Please design the lever that throws the treats. It swings on a 3 mm steel pin; take the pin as origin, X rear, Y up, with the lever at rest and its lower end straight down. Millimetres.

The treats, 5 g in all, lie in a round-bottomed channel 22 wide whose centre line passes 32 below the pin. The lever closes the channel behind them and drives them forward at about 3 m/s. A coil spring, 9 outside with 0.8 wire, presses forward at (3.4, -20); its axis rises 12° to the rear at rest. It gives 3.6 N at rest and 9 N drawn. A dry nylon cam, Z ±3, draws the lever back 24° by a nose at radius 20, standing at 96°, and lets go at a step. A second cam runs beside it beyond Z -3. A rubber bumper, 9 across and 16 long, centred at (14, -7), ends the stroke. The case's inner faces are at Z ±11. Life 20,000 throws; 200,000 levers a year.

Four jobs meet at one pin: pushing treats, taking the spring, following the cam and stopping. One injection-moulded acetal lever does them all. Acetal is light, tough under repeated blows and slides on dry nylon.

The paddle is 21.2 mm wide with a half-round end, 0.4 mm clear of the channel all round, and 2.4 mm thick. A central web, 3.5 mm wide, joins the arms and stays clear of the second cam.

The spring's seat is tilted 12°, so the spring sits square on it at rest; a nub inside the coil holds it as the lever swings. The nose is rounded to 1.3 mm but cut off at 20.5 mm radius, which leaves an edge that lets go at once.

The cam arm carries 9 N × 20/20 = 9 N at its nose. At its slimmest, 3.5 x 3.6 mm, that bends it to about 7 MPa. An 11 mm wide pad spreads the blow on the bumper. The hub runs nearly the full width of the case to keep the paddle square.

Sharp inside corners can double the stress at the roots of the paddle, the stop arm and the pad, which take every blow, and acetal cracks from notches. These roots are therefore rounded to 0.5 mm, and the paddle spreads a little where it runs into the hub. Where the web's flat sides meet the hub, at the stop arm and the cam arm, the corner is still sharp; it must get the same radius before the mould is made.

CAD program (CadQuery, mm):

```python
"""Striker. Built hanging straight down from its pin: paddle, spring seat, stop arm and cam tail."""

import math
import cadquery as cq

FINE_DRAFT = 0.6  # on faces that fit or run
BEARING_LAND = 10
CASE_IN = 11
SIDE_PLAY = 0.4
SWING_R, STRIKER_REST, STRIKER_SWING = 32, -34, 24
STRIKER_TAIL, STRIKER_TAIL_ANGLE, STRIKER_NOSE, NOSE_END, STRIKER_WEB, PADDLE_T = 20, 62, 1.3, 0.5, 3.5, 2.4
SPRING_SEAT = (3.4, -20)
BUMPER_SEAT = (14, -7)
BUMPER_D = 9
STOP_PAD = 11
PIN = 3
HUB = 7.6
RUN = 0.2
ROOT = 0.5  # radius at the roots that take the blows


def polar(radius, angle, about=(0, 0)):
    return about[0] + radius * math.cos(math.radians(angle)), about[1] + radius * math.sin(math.radians(angle))


def swung(point, angle, about=(0, 0)):
    """A point of a lever's own frame, with the lever turned by angle on a pivot at about."""
    return polar(math.hypot(*point), math.degrees(math.atan2(point[1], point[0])) + angle, about)


def slope(angle):
    return math.tan(math.radians(angle))


def outline(points):
    """A polygon; a third number rounds that corner."""
    sketch = cq.Sketch().polygon([p[:2] for p in [*points, points[0]]])
    for x, y, radius in (p for p in points if len(p) == 3):
        sketch = sketch.vertices(cq.selectors.NearestToPointSelector((x, y, 0))).fillet(radius).reset()
    return sketch


def running_bore(d, z0, z1):
    """A long bore that two core pins form: a land in the middle, and draft toward both ends."""
    flared = (z1 - z0 - BEARING_LAND) / 2
    mouth = d / 2 + flared * slope(FINE_DRAFT)
    points = [(0, z0), (mouth + 0.3, z0), (mouth, z0 + 0.3), (d / 2, z0 + flared), (d / 2, z1 - flared), (mouth, z1 - 0.3), (mouth + 0.3, z1), (0, z1)]
    return cq.Workplane("XZ").polyline(points).close().revolve(360, (0, 0, 0), (0, 1, 0))


half, tail, tilt = CASE_IN - SIDE_PLAY, STRIKER_TAIL_ANGLE - STRIKER_REST, STRIKER_SWING / 2
stop = BUMPER_SEAT[1] + BUMPER_D / 2
seat = [swung(p, tilt, SPRING_SEAT) for p in ((0, -5), (0, -3), (4.5, -2.4), (4.5, 2.4), (0, 3), (0, 5))]
arm = [swung(p, tail) for p in ((4, -3.2), (14, 0), (STRIKER_TAIL + NOSE_END, 0), (STRIKER_TAIL - 0.5, 3.8), (2, 3))]
neck = [(PADDLE_T / 2, -SWING_R - CASE_IN), (PADDLE_T / 2, -HUB / 2 - 0.2, ROOT), (PADDLE_T / 2 + 1.1, -HUB / 2 + 0.9), (PADDLE_T / 2 + 1.1, 0)]  # half the paddle, which spreads into the hub
cove = [(0, STRIKER_WEB / 2 + 1), (PADDLE_T / 2 - 0.04, STRIKER_WEB / 2 + 1), (PADDLE_T / 2 - 0.04, STRIKER_WEB / 2 - 0.02, ROOT), (PADDLE_T / 2 + 0.48, STRIKER_WEB / 2 - 0.02)]  # sunk a hair into paddle and web, so that they join cleanly

paddle = (
    cq.Workplane()
    .placeSketch(outline(neck + [(-x, *rest) for x, *rest in neck[::-1]]))
    .extrude(CASE_IN, both=True, taper=FINE_DRAFT)
    .intersect(
        cq.Workplane("YZ")
        .center(-SWING_R / 2, 0)
        .slot2D(SWING_R + 2 * half, 2 * half)
        .extrude(PADDLE_T, both=True)
    )
)
# rounds the paddle's root along the web
root = (
    cq.Workplane("XZ", origin=(0, -2, 0))
    .placeSketch(outline([(x, -z, *rest) for x, z, *rest in cove] + cove[::-1]))
    .extrude(SWING_R + 4)
)
hub = cq.Workplane().circle(HUB / 2).extrude(CASE_IN - RUN, both=True, taper=FINE_DRAFT)
web = (
    cq.Workplane()
    .placeSketch(outline([
        (0, 0), (0, -SWING_R - 6), (PADDLE_T / 2 + 0.5, -SWING_R - 6), *seat,
        (4.5, stop - 1.5, ROOT), (6, stop, ROOT), (BUMPER_SEAT[0] + 3, stop), (BUMPER_SEAT[0] + 3, 1),
        (*arm[0], ROOT), *arm[1:],
    ]))
    .extrude(STRIKER_WEB / 2, both=True)
)
nose = cq.Workplane().pushPoints([polar(STRIKER_TAIL, tail)]).circle(STRIKER_NOSE).extrude(STRIKER_WEB / 2, both=True)
pad = cq.Workplane().center(BUMPER_SEAT[0] - 0.5, stop + 0.7).rect(5, 1.4).extrude(STOP_PAD / 2, both=True)

striker = paddle.union(root).union(hub).union(web).union(nose).union(pad)
striker = (
    striker.edges()
    .filter(lambda edge: all(
        abs(abs(p.z) - STRIKER_WEB / 2) < 0.001 and abs(p.x - BUMPER_SEAT[0] + 0.5) < 2.6
        for p in (edge.startPoint(), edge.endPoint())
    ))
    .fillet(ROOT)
)
# an edge, so that it lets go at once
striker = striker.cut(
    cq.Workplane()
    .box(2 - NOSE_END, 4, 2 * STRIKER_WEB)
    .translate((STRIKER_TAIL + (NOSE_END + 2) / 2, 0, 0))
    .rotate((0, 0, 0), (0, 0, 1), tail)
)
striker = striker.cut(running_bore(PIN + RUN, RUN - CASE_IN, CASE_IN - RUN))

result = striker
```
